The lid of a delivery robot's frame carries the electronics and, on six pillars, about 67 kg of deck, rack and goods. From its centre, x across, y to the rear: two frame walls below take M5 screws at x ±64, y −235, −150, 12, 105 and 235; the pillars, M6 from below, stand at (±46, −120), (±108, −69) and (±140, 205). Tyres 46 mm wide at x ±170, y 0 rise level with its underside, and travel buffers strike that at (±122, 0). A 50 mm square scanner at (0, −228) comes up through it from a cradle on M4 at (±45, −228 ±15); an 80 mm wide camera hood reaches in from the front to y −264. A battery block hangs on M5 at (0, 148.5 ±9), a D-sub connector sits at (−8, 202). Boards, cased units, a 60 mm fan and removable covers are screwed on from above, and cables pass through. The skin round it is 432 x 590 mm. Two 18 mm ultrasonic sensors, clipped into its rear at x ±124, reach in to y 273 below the lid and must lift past its edge with the skin. Quantity: 200 a year.

S235 sheet of 3 mm, laser-cut and powder-coated, makes a lid of 412 x 570 mm, 10 mm inside the skin. The worst pillars are the rear ones, 60 mm outboard of the walls at x ±80. Each carries about 100 N, so 6 N m bend the plate; over 120 mm of width that is some 33 MPa.

Slots of 54 x 70 mm keep the plate clear of the tyres when they rise level with its underside. The plate stays whole at (±122, 0), where the buffers strike. At the front one stepped notch clears the camera hood and, narrower, the scanner with its plugs.

Small units get tapped M3 holes. Covers, standoffs and fan come off for service, so they get M4 clinch nuts in 5.4 mm holes. Cables use four 20 mm holes for grommets, and the connector has a keyed opening. Windows under the computer, under the boards and at the sides save weight and let air through.

The model, in build123d:

```python
"""Top plate."""

from build123d import *

BASE_W, BASE_L, BASE_R = 432, 590, 80
SHELL_SCREWS = [(x, y) for x in (-185, 185) for y in (-120, 120)] + [(x, 264) for x in (-100, 100)]
BEZEL_SCREWS = [(-60, -264), (60, -264)]
BEZEL_FACE = -298
HOOD_W = 80
HOOD_DEEP = 34
WALL_SCREW_X, WALL_NUT_Y, WALL_SCREW_Y = 64, (-235, -150, 12, 105, 235), (-220, -120, -5, 120, 220)  # upper flange, lower flange
WALL_NUTS, WALL_SCREWS = ([(s * WALL_SCREW_X, y) for s in (1, -1) for y in row] for row in (WALL_NUT_Y, WALL_SCREW_Y))
TOP_T = 3
TOP_INSET = 10
PILLARS = [(s * x, y) for s in (1, -1) for x, y in ((46, -120), (108, -69), (140, 205))]
STANDOFFS = [(s * x, y) for s in (1, -1) for x, y in ((28, -160), (152, 56), (110, 238))]
SIDE_WAYS = [(145, 160), (-145, 160)]
FRONT_WAY_Y, BATTERY_WAY = -182, (41, 188)
WAYS = SIDE_WAYS + [(0, FRONT_WAY_Y), BATTERY_WAY]
TOP_WINDOW, TOP_WINDOW_PITCH, TOP_WINDOW_Y, BOARD_WINDOW, BOARD_WINDOW_X = (80, 120), 266, -158, (36, 50), -30
COMPUTER_WINDOW, SIDE_WINDOW, SIDE_WINDOW_AT = (140, 80), (60, 64), (-142, 104)
SONAR_WAY = (26, 30)  # the shell lifts off with its sensors
GROMMET = (20, 15)
WHEEL_W = 46
TRACK = 340
BATTERY = (148, 320, 110)
PAD_T = 6
SQUEEZED = 0.75
CLAMP_Y = BATTERY[1] / 2 + SQUEEZED * PAD_T
KEEPER_L = 32
KEEPER_PITCH = 18
KEEPER_Y = CLAMP_Y - KEEPER_L / 2
HARNESS_AT = (-8, 202)
DSUB_BACK = (55.3, 13.6, 10)
DSUB_PITCH = 61.1
DSUB_PLAY = 0.3
SONAR_X = 124
COMPUTER_PITCH = (176, 70)
COMPUTER_AT = (0, -45)
RELAY_PITCH = (78, 0)
RELAY_AT = (62, 45)
CONTACTOR_PITCH = (0, 60)
CONTACTOR_AT = (34, 135)
CONVERTER_PITCH = (0, 60)
CONVERTER_AT = (92, 182)
LOGIC_CONVERTER_AT = (-80, 206)
IMU_PITCH = (0, 38)
IMU_AT = (3, 42)
STANDBY_PITCH = (0, 60)
STANDBY_AT = (107, -18)
FAN_PITCH = 50
FAN_BORE = 57
FAN_AT = (118, 105)
BOARD_W = 96
BOARD_EDGE = 5
BOARD_X = -58
CONTROL_L, CONTROL_Y, POWER_L, POWER_Y = 84, 62, 76, 148
SCANNER_Y = -228
SCANNER_W = 50
CRADLE_SPAN = 60
CRADLE_PITCH = (90, 30)
SOCKET_H = 5
CLEAR = {3: 3.4, 4: 4.5, 5: 5.5, 6: 6.6, 8: 9}
CLINCH = {3: (4.2, 6.3, 1.5), 4: (5.4, 7.9, 2), 5: (6.4, 8.7, 2), 8: (10.5, 12.7, 5.5)}  # shank, body, height


def grid(pitch, at=(0, 0)):
    """The corners of a hole pattern; two places if one pitch is 0."""
    return sorted({(at[0] + a * pitch[0] / 2, at[1] + b * pitch[1] / 2) for a in (-1, 1) for b in (-1, 1)})


def holes(points, d, plane=Plane.XY, depth=200):
    """Round holes at points of a plane, depth to each side of it."""
    with Locations(plane):
        with Locations(*points):
            Cylinder(d / 2, 2 * depth, mode=Mode.SUBTRACT)


def plan(inset, z=0):
    """The base's rounded outline, set in from the skin."""
    with BuildSketch(Plane.XY.offset(z)) as outline:
        RectangleRounded(BASE_W - 2 * inset, BASE_L - 2 * inset, BASE_R - inset)
    return outline.sketch


KEEPER_SCREWS = grid((0, KEEPER_PITCH), (0, KEEPER_Y))
HARNESS_SCREWS = grid((DSUB_PITCH, 0), HARNESS_AT)
CRADLE_SCREWS = grid(CRADLE_PITCH, (0, SCANNER_Y))
TOP_UNITS = ((COMPUTER_PITCH, COMPUTER_AT), (RELAY_PITCH, RELAY_AT), (CONTACTOR_PITCH, CONTACTOR_AT), (CONVERTER_PITCH, CONVERTER_AT), (CONVERTER_PITCH[::-1], LOGIC_CONVERTER_AT),
             (IMU_PITCH, IMU_AT), (STANDBY_PITCH, STANDBY_AT))
TOP_UNIT_SCREWS = [p for pitch, at in TOP_UNITS for p in grid(pitch, at)]
FAN_SCREWS = grid((FAN_PITCH, FAN_PITCH), FAN_AT)
TOP_NUTS = SHELL_SCREWS + BEZEL_SCREWS + STANDOFFS + FAN_SCREWS


def board_holes(length, at=(0, 0)):
    return grid((BOARD_W - 2 * BOARD_EDGE, length - 2 * BOARD_EDGE), at)


BOARD_SCREWS = board_holes(CONTROL_L, (BOARD_X, CONTROL_Y)) + board_holes(POWER_L, (BOARD_X, POWER_Y))


def wheel_slots(length):
    with BuildSketch() as slots:
        with GridLocations(TRACK, 0, 2, 1):
            RectangleRounded(WHEEL_W + 8, length, 6)
    return slots.sketch


def dsub_shell(size, grow=0):
    """The keyed outline of a D-sub's shell, as wide as size over its rounded corners."""
    with BuildSketch() as outline:
        Trapezoid(size[0] - 4, size[1] - 4, 80)
        offset(amount=2 + grow)
    return outline.sketch


with BuildPart() as plate:
    extrude(plan(TOP_INSET), amount=TOP_T)
    extrude(wheel_slots(70), amount=TOP_T, mode=Mode.SUBTRACT)
    with BuildSketch():
        with Locations(*grid((TOP_WINDOW_PITCH, 0), (0, TOP_WINDOW_Y))):  # windows for lightness and air
            RectangleRounded(*TOP_WINDOW, 15)
        with Locations(COMPUTER_AT):
            RectangleRounded(*COMPUTER_WINDOW, 10)
        with Locations(SIDE_WINDOW_AT):
            RectangleRounded(*SIDE_WINDOW, 15)
        with Locations(HARNESS_AT):
            add(dsub_shell(DSUB_BACK, DSUB_PLAY))
        with Locations((BOARD_WINDOW_X, CONTROL_Y), (BOARD_WINDOW_X, POWER_Y)):
            RectangleRounded(*BOARD_WINDOW, 10)
        with Locations(*grid((2 * SONAR_X, 0), (0, BASE_L / 2 - TOP_INSET))):
            RectangleRounded(*SONAR_WAY, 6)
        with Locations((0, BEZEL_FACE)):
            RectangleRounded(HOOD_W + 4, 2 * HOOD_DEEP + 6, 3)
            RectangleRounded(CRADLE_SPAN, 2 * (SCANNER_Y + SCANNER_W / 2 + SOCKET_H + 1 - BEZEL_FACE), 3)
    extrude(amount=TOP_T, mode=Mode.SUBTRACT)
    holes(WALL_NUTS + KEEPER_SCREWS, CLEAR[5])
    holes(PILLARS, CLEAR[6])
    holes(CRADLE_SCREWS, CLEAR[4])
    holes(TOP_NUTS, CLINCH[4][0])
    holes(TOP_UNIT_SCREWS + BOARD_SCREWS + HARNESS_SCREWS, 3)
    holes(WAYS, GROMMET[0])
    holes([FAN_AT], FAN_BORE - 3)

result = plate.part
```
